Design the larger wheel of a gear pair. Its partner is a pinion with 27 teeth, module 1.25, 16 wide, at 60.625 mm centres. The wheel sits on a 22 mm shaft (21.985 as ground) with a 6 mm key, 25 long. A ball bearing's inner ring stops it at 0 and a shaft shoulder at 30; the pinion spans 1.5 to 17.5.

On a parallel axis 81 mm away there is a lock nut, 52 across, up to 19, and from there a ring 71 across. A 127 mm plate starts at 32.

The brake can load the wheel with 53 N m. It runs in an oil bath at about 200 rpm. Fitters must be able to pull it off by hand. Yearly number: 600.

Centres of 60.625 mm and module 1.25 give 97 teeth for the pair, so the wheel has 70. It is turned and hobbed from 16MnCr5, hardened and ground.

The teeth are 15 wide, from 2 to 17, inside the pinion's 16, so small errors along the shaft don't shorten the contact. 53 N m makes 1.2 kN at the pitch line, about 150 MPa at the tooth's root.

The hub fills the whole 30 mm between bearing and shoulder, so the wheel needs no ring or screw to hold it. It is 34 across. With 90 mm over the tips the wheel clears the lock nut by 10 mm, and its teeth end 2 mm before the larger ring begins. A plain 22 bore with a keyway lets it slide off by hand, together with the pinion's shaft, once the bearing is drawn.

The part in build123d (millimetres):

```python
"""Counter wheel. Pushed onto its key by hand; the shaft's shoulder and the ball bearing hold it between them."""

import math
from build123d import *

ROOT_R = 0.6  # a turned inside corner
KEYWAY_R = 0.381
RELIEF_L, RELIEF_DEPTH = 2.5, 0.3  # where a ground seat meets its shoulder
FACE_X = -201
INPUT_MODULE = 1.25
COUNTER_TEETH = 70
COUNTER_WHEEL_W = 15
BACKLASH, HOB_TIP_R = 0.06, 0.38  # taken off each wheel's teeth; the hob's tip radius, in modules
COUNTER_WHEEL_X = -200
COUNTER_HUB_L = 30
COUNTER_HUB_D = 34
COUNTER_SEAT_D = 22
SHAFT_EDGE = 0.5
COVER_BEARING_X = FACE_X - 1  # the ball bearing's face that stops the wheel; z = 0 lies there
KEYS = {6: (6, 3.5, 2.8), 14: (9, 5.5, 3.8)}  # DIN 6885, by width: height, depth in the shaft, depth in the hub


def polar(radius, angle, centre=(0, 0)):
    return centre[0] + radius * math.cos(math.radians(angle)), centre[1] + radius * math.sin(math.radians(angle))


def outline(*points, plane=Plane.XZ):
    """A closed profile; on XZ it is (radius, height), to be revolved. A third number rounds that corner."""
    with BuildSketch(plane) as profile:
        with BuildLine():
            Polyline(*[point[:2] for point in points], close=True)
        make_face()
        for u, v, radius in (point for point in points if len(point) == 3):
            fillet(profile.vertices().sort_by_distance((u, v, 0))[0], radius)
    return profile.sketch


def relief_groove(r, z, way):
    """DIN 509 E, from a shoulder at z that way along a ground seat."""
    return [(r - RELIEF_DEPTH, z, ROOT_R), (r - RELIEF_DEPTH, z + way * RELIEF_L / 2), (r, z + way * RELIEF_L)]


def steps_line(start, *steps, edge=0.5, relieved=()):
    """The turned line of a shaft from start: each step is (diameter, to). Outer corners are chamfered and inner ones round; the relieved diameters end in a groove."""
    points, low = [], start
    sizes = [0, *(d for d, _ in steps), 0]
    for k, (d, high) in enumerate(steps):
        ends = []
        for z, way, other in ((low, 1, sizes[k]), (high, -1, sizes[k + 2])):
            if d > other + 2 * (edge + ROOT_R):
                ends.append([(d / 2 - edge, z), (d / 2, z + way * edge)])
            elif other > d + 2 * (edge + ROOT_R):
                ends.append(relief_groove(d / 2, z, way) if d in relieved else [(d / 2, z, ROOT_R)])
            else:  # a low step is a ramp
                ends.append([(d / 2, z + way * max(d - other, 0))])
        points += ends[0] + ends[1][::-1]
        low = high
    return points


def solid_of(line):
    """The profile between a turned line and its axis."""
    return outline((0, line[0][1]), *line, (0, line[-1][1]))


def keyed_bore(d, width, length, edge):
    """A hub's bore up from z = 0, chamfered at both ends, its keyway toward +x."""
    with BuildPart() as bore:
        Box(d / 2 + KEYS[width][2], width, length, align=(Align.MIN, Align.CENTER, Align.MIN))
        fillet(bore.edges().group_by(Axis.X)[-1].filter_by(Axis.Z), KEYWAY_R)
        revolve(outline((0, 0), (d / 2 + edge, 0), (d / 2, edge), (d / 2, length - edge), (d / 2 + edge, length), (0, length)), Axis.Z)
    return bore.part


def tip_d(module, teeth):
    return module * (teeth + 2)


def tooth_gaps(module, teeth, z):
    """The gaps between involute teeth of 20 degrees as the hob rolls them, at height z, one tooth on the x axis."""
    pitch, nose, slope = module * teeth / 2, HOB_TIP_R * module, math.radians(20)
    half, sunk, top = (math.pi * module / 2 + BACKLASH) / 2, 1.25 * module - nose, pitch + 1.1 * module

    def rolled(aside, depth, normal):
        """Where that point of the hob's tooth cuts, as radius and angle."""
        x, y = depth / math.tan(normal), pitch - depth
        return math.hypot(x, y), math.degrees(math.atan2(x, y) - (x - aside) / pitch)

    land = half - sunk * math.tan(slope) - nose / math.cos(slope)
    root = [rolled(land + nose * math.cos(a), sunk + nose * math.sin(a), a) for a in map(math.radians, (90, 70, 50, 36, 26, 20))]
    low, high = sunk + nose * math.sin(slope), math.sin(slope) * (pitch * math.sin(slope) - math.sqrt(top**2 - (pitch * math.cos(slope)) ** 2))
    flank = [rolled(half - depth * math.tan(slope), depth, slope) for depth in (low + (high - low) * (k / 5) ** 0.7 for k in range(6))]
    with BuildSketch(mode=Mode.PRIVATE) as gap:
        with BuildLine():
            Spline(*[polar(r, -angle) for r, angle in root[::-1]], *[polar(r, angle) for r, angle in root])
            for side in (1, -1):
                Spline(*[polar(r, side * angle) for r, angle in flank])
            ThreePointArc(polar(top, -flank[-1][1]), (top, 0), polar(top, flank[-1][1]))
        make_face()
    with BuildSketch(Plane.XY.offset(z)) as gaps:
        with PolarLocations(0, teeth, 180 / teeth):
            add(gap.sketch)
    return gaps.sketch


COUNTER_FACE = COUNTER_WHEEL_X - COVER_BEARING_X
COUNTER_WHEEL_LINE = steps_line(0, (COUNTER_HUB_D, COUNTER_FACE), (tip_d(INPUT_MODULE, COUNTER_TEETH), COUNTER_FACE + COUNTER_WHEEL_W), (COUNTER_HUB_D, COUNTER_HUB_L))

with BuildPart() as wheel:
    revolve(solid_of(COUNTER_WHEEL_LINE), Axis.Z)
    extrude(tooth_gaps(INPUT_MODULE, COUNTER_TEETH, COUNTER_FACE), COUNTER_WHEEL_W, mode=Mode.SUBTRACT)
    add(keyed_bore(COUNTER_SEAT_D, 6, COUNTER_HUB_L, SHAFT_EDGE), mode=Mode.SUBTRACT)

result = wheel.part
```
